- Back plate of a bumper cage round the safety scanner at a vehicle's nose. It holds the cage's bars and the scanner's bracket.
- Datum: centre line, floor, and the frame's front face, against which it sits.
- Frame: M5 screws come from behind at (±48, 162) and (±30, 122) and reach 5.2 past the face. Cable opening 66 × 28 at height 182. The frame's flat face ends at height 110, where its sheet bends to the rear. Below it two stays hang from the frame at x = ±64; their front edges, from height 50 to 68, stand 0.5 behind the plate and take a blow on the lowest bar.
- Body skin around it: an opening 150 wide, up to height 206.
- Cage: 12 mm steel bars meet it at x = ±64, heights 57, 129 and 193.
- Scanner's beam: sweeps 270° level at height 86, 135° to each side of straight ahead, about an upright axis on the centre line, 64.9 in front of the frame's face.
- Scanner's bracket: M5 screws at (±20, 150), reaching 5 deep from the front. 
- Knocks: the vehicle running empty, 150 kg at 0.785 m/s, 46 J.
- 150 a year.

Screws arrive from both faces, and nuts behind would keep the plate off the frame, so the plate itself holds the threads. S235 of 6.35 mm covers the full 5.2 mm of screw and is thick enough to weld 12 mm bars to without much warping. All six M5 holes are tapped after the cage is welded on.

At 144 mm wide and up to height 202 it passes through the skin's opening with 3 mm at each side and 4 mm above, so the whole cage comes off without touching the skins. It reaches down to height 48, just below the lowest bar.

Each side edge has a notch 30 mm deep and 32 mm high between the lower two bars. It lets the scanner's beam past: at the end of its sweep the beam crosses the plate 58.6 to 64.9 mm from the centre line, and the notch begins at 42 mm. Laser cutting gives all of it in one flat piece. Whether the cage takes the 46 J without bending into the scanner is to be tested.

The part in FreeCAD (millimetres):

```python
"""Guard plate. x counts from the centre line and z from the floor; y = 0 lies 1.9 in front of the frame's front face, and the cage's side looks to -y."""

import FreeCAD as App
import Part
from FreeCAD import Vector

SKIN = 1.9
CHEEK = 6.35
GUARD_W, GUARD_LOW, GUARD_TOP = 144, 48, 202
BEAM_Z, BEAM_H, BEAM_IN = 86, 32, 30  # notches that let the beam out sideways
CABLE_PORT_Z, CABLE_PORT = 182, (66, 28)
GUARD_BOLTS = [(-48, 162), (48, 162), (-30, 122), (30, 122)]
SCANNER_MOUNT_Z = 150
SCANNER_MOUNT_SCREW_X = 20


def rounded_block(x, z, width, height, radius):
    block = Part.makeBox(width, CHEEK, height, Vector(x - width / 2, SKIN - CHEEK, z - height / 2))
    return block.makeFillet(radius, [e for e in block.Edges if e.BoundBox.YLength > CHEEK / 2])


plate = rounded_block(0, (GUARD_LOW + GUARD_TOP) / 2, GUARD_W, GUARD_TOP - GUARD_LOW, 4)
cuts = [rounded_block(x, BEAM_Z, 2 * BEAM_IN, BEAM_H, 4) for x in (-GUARD_W / 2, GUARD_W / 2)]
cuts.append(rounded_block(0, CABLE_PORT_Z, *CABLE_PORT, 6))
for x, z in GUARD_BOLTS + [(-SCANNER_MOUNT_SCREW_X, SCANNER_MOUNT_Z), (SCANNER_MOUNT_SCREW_X, SCANNER_MOUNT_Z)]:
    cuts.append(Part.makeCylinder(2.5, CHEEK, Vector(x, SKIN, z), Vector(0, -1, 0)))  # M5

result = plate.cut(cuts)
Part.show(result)
```
